We need a lid over the electronics bay in a drone's back, 60 a year. It is opened often, in the field, with one hexagon key, and rain must stay out round its edge.

Take x from the centre line and y aft from a point 5 mm behind the tip of the nose. The opening runs from x −84 to 84 and y 427 to 540, with 16 mm corners, in a domed skin that falls towards the tail; the lid continues that surface. Round the opening runs a ledge 10 mm wide and 1.2 thick, its top 3.6 mm below the outside. On it lies foam tape 3 mm thick, to be squeezed by a third, which takes about 13 N. M3 threads are in the ledge at (±48, 433). A 7 mm spring at (42, 438) pushes up with 12 N, in a cup 10 mm across.

The lid also carries a 40 mm fan underneath, holes 32 mm apart, and above it a round grille of 58 mm with four 6.5 mm legs on the same holes, centred at (0, 476).

Two loose screws are the most a crew should handle here, so the rear edge hooks in and only the front is screwed. Two tongues, 16 mm wide and 2 thick, reach 3 mm under the ledge; they are drawn 4 mm past its edge, but the skin's slope takes 1 mm off. The spring lifts the front edge once the screws are out.

The domed panel is 1.6 mm thick with a 0.6 mm gap to the opening, printed in PA12 powder, filled and painted. Its underside squeezes the tape from 3 to 2 mm. Posts of 5.6 mm round the countersunk screws stand on the ledge, so tightening cannot crush the tape further or bend the panel. A rib 2 mm thick, 16.5 mm inside the edge and reaching 11 mm below the outside, keeps the rim straight against tape and spring; it is cut away round the spring's cup.

Fan and grille are flat and the skin is not, so a flat pad is built in for both. It has a 59 mm recess for the grille, a 35 mm air hole and four 7.5 mm holes for the legs.

The model, in build123d:

```python
"""Rear hatch."""

import math
from bisect import bisect
from functools import cache
from build123d import *

ROOT = 280
ROOT_NOSE, ROOT_CHORD = 73, 356
FLARE = 14
WING_TOP, WING_BOTTOM = 0.055, 0.057  # of the chord
SKIN = 1.0
BODY = [(0, -5, 807, 72, 65, 0), (40, -3.5, 799, 71, 64.5, 0), (80, 2, 773, 68, 63, 0), (120, 10, 730, 63, 60, 0), (160, 21, 668, 55.5, 54, 0),
        (190, 31, 604, 46, 46, 0.05), (215, 41, 535, 35.5, 36, 0.3), (235, 50, 488, 27.5, 28, 0.6), (255, 59.5, 457, 22.5, 23.3, 0.87),
        (ROOT, ROOT_NOSE, ROOT_NOSE + ROOT_CHORD + FLARE, ROOT_CHORD * WING_TOP, ROOT_CHORD * WING_BOTTOM, 1), (305, 86, 442, 19.5, 20, 1)]
STEPS = (0, 0.14, 0.28, 0.42, 0.56, 0.7, 0.8, 0.9, 1)
PROFILE = {("body", 1): (0, 0.26, 0.53, 0.8, 0.99, 0.91, 0.67, 0.35, 0), ("body", -1): (0, 0.34, 0.65, 0.89, 1, 0.95, 0.77, 0.43, 0),
           ("wing", 1): (0, 0.31, 0.61, 0.88, 1, 0.79, 0.52, 0.24, 0), ("wing", -1): (0, 0.33, 0.63, 0.88, 1, 0.89, 0.66, 0.35, 0)}
FRONT_HATCH = dict(half=186, nose=43, corner=73, rear=170, r=20)
MIDDLE_HATCH, MIDDLE_HATCH_R = [(16, 196), (188, 196), (186, 394), (16, 384)], 18
REAR_HATCH = dict(half=84, front=427, rear=540, r=16)
HATCH_SCREWS = {"front": [(-78, 54), (78, 54)], "payload": [(44, 202), (160, 202)], "rear": [(-48, 433), (48, 433)]}
LID_PINS = [(-x, y) for x, y in HATCH_SCREWS["payload"]]
HATCH_WALL, HATCH_GAP = 1.6, 0.6
RIM_INSET, RIM_T, RIM_DEPTH = 16.5, 2, 11  # the rib that stiffens each hatch
RECESS = 3.6
LEDGE_T = 1.2
LEDGE = {"front": 7, "payload": 10, "parachute": 10, "rear": 10}  # the battery passes the narrow one
POP_AT = {"front": (72, 59), "payload": (50, 207), "rear": (42, 438)}  # a spring beside one screw raises the freed edge of each hatch
POP_CUP_D = 10
TONGUES = {"front": (-100, 100), "payload": (60, 145), "parachute": (-145, -60), "rear": (-45, 45)}  # x of the tongues at each rear edge
TONGUE_W, TONGUE_T, TONGUE_REACH, TONGUE_PLAY = 16, 2, 4, 0.2
SCREW_POST_D = 5.6
GRILLE_Y = 476
GRILLE_D = 58
GRILLE_SEAT = 1.4
GRILLE_PAD = 3.6
GRILLE_LEG = 6.5
FAN_HOLES = 32
FAN_BORE = 38
PLY = 3
LID_RIBS, LID_CROSS_RIB = (-60, -88, -116, -144), 262
TURRET_X = 92
TURRET_Y = 333
DAMPER_H = 10
DAMPERS = (104, 60)
DECK_Z = 29
CLEAR = {3: 3.4, 4: 4.5, 5: 5.5}  # clearance holes, ISO 273
UP = (Align.CENTER, Align.CENTER, Align.MIN)


def spaced(a, b, count):
    return [a + (b - a) * k / (count - 1) for k in range(count)]


def curve(xs, ys):
    """The natural cubic spline through a table, as a function."""
    n, h = len(xs), [b - a for a, b in zip(xs, xs[1:])]
    m, gain = [0.0] * n, [0.0] * n
    for i in range(1, n - 1):
        pivot = 2 * (h[i - 1] + h[i]) - h[i - 1] * gain[i - 1]
        gain[i] = h[i] / pivot
        m[i] = (6 * ((ys[i + 1] - ys[i]) / h[i] - (ys[i] - ys[i - 1]) / h[i - 1]) - h[i - 1] * m[i - 1]) / pivot
    for i in range(n - 2, 0, -1):
        m[i] -= gain[i] * m[i + 1]

    @cache
    def at(x):
        i = min(max(bisect(xs, x) - 1, 0), n - 2)
        a, b = (xs[i + 1] - x) / h[i], (x - xs[i]) / h[i]
        return a * ys[i] + b * ys[i + 1] + ((a**3 - a) * m[i] + (b**3 - b) * m[i + 1]) * h[i] ** 2 / 6

    return at


def curves(rows):
    """One spline for each column of a table, over its first column."""
    first, *others = zip(*rows)
    return [curve(first, column) for column in others]


SHAPE = {key: curve(STEPS, heights) for key, heights in PROFILE.items()}
BODY_LINES = curves([(-row[0], *row[1:]) for row in BODY[:0:-1]] + BODY)


def body(x, u, side):
    """(y, z) on the body's outside at station x. u runs from nose to tail; side 1 is the top, -1 the belly, 0 the parting."""
    nose, tail, top, bottom, share = (line(x) for line in BODY_LINES)
    rise = side and (1 - share) * SHAPE["body", side](u) + share * SHAPE["wing", side](u)
    return nose + (tail - nose) * u * u, side * ((top if side > 0 else bottom) * rise + SKIN)


def under(form, x, u, side, depth):
    """(y, z) at a depth under the outside, measured square to it."""
    (y, z), (ya, za), (yb, zb), (yx, zx) = form(x, u, side), form(x, u - 1e-4, side), form(x, u + 1e-4, side), form(x + 0.01, u, side)
    run = math.hypot(yb - ya, zb - za)
    ny, nz = side * (zb - za) / run, -side * (yb - ya) / run
    depth *= math.hypot(1, ((yx - y) * ny + (zx - z) * nz) / 0.01)
    return y + ny * depth, z + nz * depth


@cache
def height(form, x, y, side, depth=0):
    """z over a point of the plan, at a depth under the outside."""
    low, high = 0.0, 1.0
    for _ in range(18):
        u = (low + high) / 2
        at, z = under(form, x, u, side, depth)
        low, high = (u, high) if at < y else (low, u)
    return z


def on_skin(form, x, y, side):
    """A place on the outside, with z pointing out of it."""
    slope_x = height(form, x + 1, y, side) - height(form, x - 1, y, side)
    slope_y = height(form, x, y + 1, side) - height(form, x, y - 1, side)
    return Location(Plane((x, y, height(form, x, y, side)), x_dir=(2, 0, slope_x), z_dir=Vector(-slope_x, -slope_y, 2) * side))


def profile(form, x, side, depth=0, start=0, end=1, count=21):
    """The line of one surface at station x."""
    points = [(x, *under(form, x, u, side, depth)) for u in spaced(start, end, count)]
    if depth and end == 1:  # the inside ends on the parting
        points[-1] = (x, *form(x, 1, 0))
    return Edge.make_spline(points, parameters=list(range(count)))


def lines(*points):
    return [Edge.make_line(a, b) for a, b in zip(points, points[1:])]


def closed(first, second):
    return Wire([first, *lines(first @ 1, second @ 1), second, *lines(second @ 0, first @ 0)])


BACK = (body, 1, -205, 205, 0.17, 0.9)


@cache
def core(patch, depth):
    """All that lies deeper than depth under a patch."""
    form, side, x0, x1, start, end = patch
    tops = [profile(form, x, side, depth, start, end, 13) for x in spaced(x0, x1, 5 + round((x1 - x0) / 22))]
    return Solid.make_loft([closed(top, *lines(*[(p.X, p.Y, -side * 30) for p in (top @ 0, top @ 1)])) for top in tops])


def prism(plan):
    """An outline in plan, drawn up and down through the whole aircraft."""
    return Solid.extrude(plan.moved(Pos(0, 0, -100)), (0, 0, 200))


def layer(plan, patch, outer, inner):
    """What lies within an outline in plan, between two depths under the outside."""
    return (prism(plan) & core(patch, outer)) - core(patch, inner)


def grown(plan, by):
    return Face(plan.outer_wire().offset_2d(by))


def rear_edge(name, x):
    """y of a hatch's rear edge."""
    (x0, y0), (x1, y1) = MIDDLE_HATCH[3], MIDDLE_HATCH[2]
    return {"front": FRONT_HATCH["rear"], "rear": REAR_HATCH["rear"]}.get(name) or y0 + (abs(x) - x0) * (y1 - y0) / (x1 - x0)


OUTWARD = Rot(0, 90, 0)
GRILLE = on_skin(body, 0, GRILLE_Y, 1) * Pos(0, 0, -GRILLE_SEAT)
TURRET = Pos(TURRET_X, TURRET_Y, DECK_Z + DAMPER_H)


@cache
def hatch_corners(name):
    with BuildSketch() as plan:
        if name == "front":
            half, nose, corner, rear, _ = FRONT_HATCH.values()
            with BuildLine():
                Polyline((-half, corner), (-half, rear), (half, rear), (half, corner))
                ThreePointArc((half, corner), (0, nose), (-half, corner))
            make_face()
        elif name == "rear":
            half, front, rear, _ = REAR_HATCH.values()
            Polygon((-half, front), (half, front), (half, rear), (-half, rear), align=None)
        else:
            Polygon(*(MIDDLE_HATCH if name == "payload" else [(-x, y) for x, y in MIDDLE_HATCH[::-1]]), align=None)
    return plan.face()


@cache
def hatch_plan(name, inset=0):
    plan = grown(hatch_corners(name), -inset) if inset else hatch_corners(name)
    radius = {"front": FRONT_HATCH["r"], "rear": REAR_HATCH["r"]}.get(name, MIDDLE_HATCH_R)
    return plan.fillet_2d(max(radius - inset, 4), plan.vertices())


def tongue_places(name):
    """A hatch's tongues hook under the ledge; those of the parachute's lid pass it and hook under the rim of the opening."""
    return [on_skin(body, x, rear_edge(name, x) - LEDGE[name] * (name != "parachute"), 1) for x in TONGUES[name]]


def ledge_holes(name):
    """Where a hatch's screws, or the pins of the parachute's lid, meet the outside."""
    return [on_skin(body, *at, 1) for at in HATCH_SCREWS.get(name, LID_PINS)]


def rim_plan(name, grow=0):
    """Only the parachute's lid has ribs inside its rim, which carry its ejector's push to the catch and the tongues."""
    inside = hatch_plan(name, RIM_INSET + RIM_T + grow)
    if name == "parachute":
        ribs = [Face.make_rect(RIM_T + 2 * grow, 200).moved(Pos(x, LID_CROSS_RIB + 100)) for x in LID_RIBS]
        inside -= [Face.make_rect(400, RIM_T + 2 * grow).moved(Pos(0, LID_CROSS_RIB)), *ribs]
    return hatch_plan(name, RIM_INSET - grow) - inside.faces()


def hatch_panel(name):
    """With its stiffening rim and two tongues."""
    low, root = RECESS + LEDGE_T + TONGUE_PLAY, -RIM_INSET - RIM_T - 3 + LEDGE[name] * (name != "parachute")
    with BuildPart() as rim:
        add(layer(rim_plan(name), BACK, HATCH_WALL / 2, RIM_DEPTH))
        if name in POP_AT:  # clear of the spring's cup
            with Locations(POP_AT[name]):
                Box(POP_CUP_D + 3, 3 * POP_CUP_D, 200, mode=Mode.SUBTRACT)
        if name == "payload":  # clear of the payload plate as it sways
            with Locations(TURRET):
                Box(DAMPERS[0] + 22, DAMPERS[1] + 30, PLY + 1.5, align=UP, mode=Mode.SUBTRACT)
    with BuildPart() as cover:
        add(layer(hatch_plan(name, HATCH_GAP), BACK, 0, HATCH_WALL))
        add(rim.part)
        with BuildSketch(*[Plane(place * OUTWARD * Rot(0, 0, 90)) for place in tongue_places(name)]):
            Polygon((root, -HATCH_WALL / 2), (root + 6, -low - TONGUE_T), (TONGUE_REACH, -low - TONGUE_T), (TONGUE_REACH, -low - 0.8), (TONGUE_REACH - 1.8, -low), (-1.5, -low), (-1.5, -HATCH_WALL / 2), align=None)
        extrude(amount=TONGUE_W / 2, both=True)
    return cover.part


name = "rear"

with BuildPart() as cover:
    add(hatch_panel(name))
    if name == "rear":  # flat seats for the grille above and the fan below
        add(Solid.make_cylinder(GRILLE_D / 2 + 3, 10).moved(GRILLE * Pos(0, 0, -GRILLE_PAD)) & core(BACK, HATCH_WALL / 4))
        with Locations(GRILLE):
            Cylinder(GRILLE_D / 2 + 0.5, 3, align=UP, mode=Mode.SUBTRACT)
            Cylinder(FAN_BORE / 2 - 1.5, 20, mode=Mode.SUBTRACT)
            with GridLocations(FAN_HOLES, FAN_HOLES, 2, 2):
                Cylinder(GRILLE_LEG / 2 + 0.5, 20, mode=Mode.SUBTRACT)
    with Locations(*ledge_holes(name)):
        with Locations((0, 0, -RECESS)):
            Cylinder(SCREW_POST_D / 2, RECESS - HATCH_WALL / 2, align=UP)
        Cone(0.9, 5.9, 5, mode=Mode.SUBTRACT)  # countersink 6.8 for ISO 10642 M3
        Cylinder(CLEAR[3] / 2, 3 * RECESS, mode=Mode.SUBTRACT)

result = cover.part
```
